- Locks a drive tray's front handle shut, snaps in by itself on closing, and lets go when one finger slides it left.
- Axes (mm): x right from the tray's centreline, y back from the handle's front face, z from mid-height.
- Handle: 1 mm steel face with a cut-out 19 high, from x 22.7 to its open right end at 49. A tab, 16.6 high, stands at x 24.2 to 25.2, back to y 9.5, with a 3.7 hole at y 5.7.
- Return spring: 5 outside, 7.2 long, from the tab rightwards; 3 to 7 N.
- Tray's side rail: inner face x 51; a window, 6.4 high, from y 3.9 to 8.3. Its front end: y 1.3. A lug on the inner face, x 46.5 to 51, y 2.9 to 5.7, z 5.8 to 10.8, stops the latch's back when the shut handle is pushed.
- Load: 50 N on the handle's end, forward or back.
- At most 3 proud of the handle's face.
- It must stay on the handle without the tray.
- UL 94 V-0, indoors. Yearly need: 200,000.

Guides, snap arms, spring peg and finger opening in one piece mean moulding. PC V0 is tough enough for the snap, and three small slides free the grooves, the arms and the peg's underside.

The neck is 18.6 mm high and runs in the cut-out. A plate in front and guides behind leave 1.3 mm for the 1 mm face. The nose reaches 1.7 mm into the rail. Its front is square, to hold; behind it a 30-degree ramp slides the latch aside on closing. Two cheeks meet the tab after 2.6 mm, so the nose always clears. A push on the shut handle lands the latch's back on the rail's lug after 0.4 mm; the ramp is then still 0.55 mm short of the window's rear edge, so the push can't slide the latch open.

Two arms snap behind the tab with 0.8 mm of overlap. Over about 10 mm of free length, 1.3 mm thick, that strains them about 1.5%. They are cranked outward from their roots, so a pull on the latch draws the barbs shut.

The finger opening is 16 × 12 mm; only a 0.7 mm ridge stands on the 1.1 mm plate.

CAD program (FreeCAD, mm):

```python
"""Latch."""

from math import radians, tan
import FreeCAD as App
import Part
from FreeCAD import Vector

DRAFT, GAP = 1, 0.1
CATCH_Y = 3.9
LEVER_T = 1
LEVER_DEPTH = 13.2
CUTOUT_H = 19
TAB_X = 25.2
TAB_H = 16.6
PLATE_START, PLATE_END, PLATE_H, PLATE_T, PLATE_R, PLATE_EDGE = 22.5, 50.7, 20.6, 1.1, 1.5, 0.6
PLATE_BACK, SLIDE_PLAY, TRAVEL = -GAP, 0.2, 2.6
RIDGE_W, RIDGE_H = 1.5, 0.7
FINGER_X, FINGER_D, FINGER_END, FINGER_R, RIM_T, RIM_BACK = 41.7, 16, 45.8, 2, 1.3, 2.5
ARROW_X, ARROW_L, ARROW_H, ARROW_DEPTH = 46.3, 2.4, 3.2, 0.3
NECK_START, GUIDE_H = 37, 24.6
CORE_X, CORE_W, CORE_Z, CORE_H, CORE_R = 47.6, 1.2, 4.4, 6.8, 0.5  # coring in the back
NOSE_TIP, NOSE_FRONT, NOSE_LAND, NOSE_H, NOSE_ROOT = 52.7, CATCH_Y + GAP, 0.4, 6, 2.4
RAMP, RAMP_RISE, RAMP_HEEL = 30, 2.1, 1.2  # the ramp's angle to the closing stroke
ARM_ROOT, ARM_ROOT_Z, ARM_KNEE, ARM_T, ARM_FRONT, ARM_BACK = 35.5, 5.6, 28.2, 1.3, 2.1, 6.5
BARB, BARB_L, BARB_LAND = 1, 1.7, 0.3
HOOD_END, HOOD_H = 37, 15.2  # wall before the finger that carries arms and spring
CHEEK_Z, CHEEK_BACK, PEG_Y, PEG_D, PEG_L = 3.9, 4, 5.7, 3, 7.9
SEAT_X = FINGER_X - FINGER_D / 2 - RIM_T
COIL_D = 5


def span(u0, u1, height, v=0):
    """A rectangle from u0 to u1, centred on v."""
    low, high = v - height / 2, v + height / 2
    return [(u0, low), (u1, low), (u1, high), (u0, high)]


def drafted(points, start_y, end_y, draft, radii=None):
    """A prism over counterclockwise (x, z) points that narrows towards end_y; radii round square corners."""
    depth = Vector(0, end_y - start_y, 0)
    inset = depth.Length * tan(radians(draft))
    corners = [Vector(x, start_y, z) for x, z in points]
    radii = radii or [0] * len(corners)
    ends = []
    for i, (p, r) in enumerate(zip(corners, radii)):
        a = (p - corners[i - 1]).normalize()
        b = (corners[(i + 1) % len(corners)] - p).normalize()
        q = p + depth + (b - a) * (inset / (a.x * b.z - a.z * b.x))
        end_r = r - inset if r else 0
        ends.append(((p - a * r, q - a * end_r), (p + b * r, q + b * end_r), p + (b - a) * r))

    # round each corner, then run flat to the next
    sides = []
    for i, (first, last, centre) in enumerate(ends):
        if radii[i]:
            line = Part.LineSegment(*first).toShape()
            sides.append(line.revolve(centre, Vector(0, -1, 0), 90))
        following = ends[(i + 1) % len(ends)][0]
        sides.append(Part.Face(Part.makePolygon([last[0], following[0], following[1], last[1], last[0]])))

    caps = []
    for y in (start_y, end_y):
        rim = [e for side in sides for e in side.Edges if abs(e.CenterOfMass.y - y) < 1e-4]
        caps.append(Part.Face(Part.Wire(rim)))
    return Part.makeSolid(Part.makeShell(sides + caps))


def prism(points, direction):
    """A closed polygon, extruded."""
    return Part.Face(Part.makePolygon(points + points[:1])).extrude(direction)


neck_h, arm_z, catch = CUTOUT_H - 2 * SLIDE_PLAY, TAB_H / 2 + SLIDE_PLAY, TAB_X - LEVER_T
ramp_x, nose_back = NOSE_TIP - RAMP_RISE, NOSE_FRONT + NOSE_LAND + RAMP_RISE / tan(radians(RAMP))

plate = span(PLATE_START, PLATE_END, PLATE_H)
latch = drafted(plate, PLATE_BACK, PLATE_BACK - PLATE_T, DRAFT, [PLATE_R] * 4)
face = min(latch.Faces, key=lambda f: f.CenterOfMass.y)
latch = latch.makeFillet(PLATE_EDGE, face.Edges)

# ridge across the end
ridge = span(PLATE_END - RIDGE_W, PLATE_END, PLATE_H - PLATE_R)
latch = latch.fuse(drafted(ridge, PLATE_BACK, PLATE_BACK - PLATE_T - RIDGE_H, DRAFT, [PLATE_EDGE] * 4))

# arrow: the way to slide
arrow_y = PLATE_BACK - PLATE_T
arrow = prism(
    [
        Vector(ARROW_X, arrow_y, 0),
        Vector(ARROW_X + ARROW_L, arrow_y, -ARROW_H / 2),
        Vector(ARROW_X + ARROW_L, arrow_y, ARROW_H / 2),
    ],
    Vector(0, ARROW_DEPTH, 0),
)
latch = latch.cut(arrow)

# neck that runs in the lever's cut-out
neck = span(SEAT_X, PLATE_END, neck_h)
latch = latch.fuse(drafted(neck, PLATE_BACK, RIM_BACK, 0, [FINGER_D / 2, 0, 0, FINGER_D / 2]))
latch = latch.fuse(Part.makeBox(
    PLATE_END - NECK_START, RIM_BACK - PLATE_BACK, neck_h, Vector(NECK_START, PLATE_BACK, -neck_h / 2)
))

# guides behind the lever's face
guide_y = LEVER_T + SLIDE_PLAY
guides = Part.makeBox(
    PLATE_END - NECK_START, RIM_BACK - guide_y, GUIDE_H, Vector(NECK_START, guide_y, -GUIDE_H / 2)
)
latch = latch.fuse(guides)

# arms whose barbs snap behind the lever's tab
arm_points = [
    (ARM_ROOT, ARM_ROOT_Z), (ARM_ROOT, ARM_ROOT_Z + ARM_T), (ARM_KNEE, arm_z + ARM_T), (catch - BARB_L, arm_z + ARM_T),
    (catch - BARB_L, arm_z), (catch - BARB_LAND, arm_z - BARB), (catch, arm_z - BARB), (catch, arm_z), (ARM_KNEE, arm_z),
]
arm = drafted(arm_points, ARM_FRONT, ARM_BACK, DRAFT / 2)
latch = latch.fuse(arm).fuse(arm.mirror(Vector(0, 0, 0), Vector(0, 0, 1)))

# cheeks that stop the slide on the tab
for z in (-CHEEK_Z, CHEEK_Z):
    cheek = span(TAB_X + TRAVEL, SEAT_X + RIM_T, RIM_T, z)
    latch = latch.fuse(drafted(cheek, PLATE_BACK, CHEEK_BACK, DRAFT / 2))

# hood, whose flat is the spring's seat
half = [(SEAT_X, CHEEK_Z - RIM_T / 2), (ARM_ROOT, HOOD_H / 2), (HOOD_END, HOOD_H / 2)]
hood = drafted([(x, -z) for x, z in half] + half[::-1], PLATE_BACK, PEG_Y + COIL_D / 2, DRAFT / 2)
latch = latch.fuse(hood)

# spring peg
peg_l = PEG_L + RIM_T / 2
peg = Part.makeCone(
    PEG_D / 2, PEG_D / 2 - peg_l * tan(radians(DRAFT)), peg_l,
    Vector(SEAT_X + RIM_T / 2, PEG_Y, 0), Vector(-1, 0, 0),
)
latch = latch.fuse(peg)

# nose: a square catch face in front, a ramp behind
nose_points = [
    (PLATE_END - NOSE_ROOT, RIM_BACK), (PLATE_END, RIM_BACK), (PLATE_END, NOSE_FRONT), (NOSE_TIP, NOSE_FRONT),
    (NOSE_TIP, NOSE_FRONT + NOSE_LAND), (ramp_x, nose_back), (ramp_x - RAMP_HEEL, nose_back),
]
nose = prism([Vector(x, y, -NOSE_H / 2) for x, y in nose_points], Vector(0, 0, NOSE_H))
nose_top = NOSE_H / 2 - (nose_back - RIM_BACK) * tan(radians(DRAFT / 2))
nose_sides = prism(
    [
        Vector(0, RIM_BACK, -NOSE_H / 2), Vector(0, nose_back, -nose_top),
        Vector(0, nose_back, nose_top), Vector(0, RIM_BACK, NOSE_H / 2),
    ],
    Vector(NOSE_TIP, 0, 0),
)
latch = latch.fuse(nose.common(nose_sides))

for z in (-CORE_Z, CORE_Z):
    core = span(CORE_X - CORE_W / 2, CORE_X + CORE_W / 2, CORE_H, z)
    latch = latch.cut(drafted(core, PLATE_BACK, RIM_BACK, -DRAFT, [CORE_R] * 4))

# D-shaped finger opening
opening = span(FINGER_X - FINGER_D / 2, FINGER_END, FINGER_D)
opening_r = [FINGER_D / 2 - GAP, FINGER_R, FINGER_R, FINGER_D / 2 - GAP]
for depth in (-LEVER_DEPTH, LEVER_DEPTH):
    latch = latch.cut(drafted(opening, PLATE_BACK, PLATE_BACK + depth, -DRAFT, opening_r))

result = latch.removeSplitter()
Part.show(result)
```
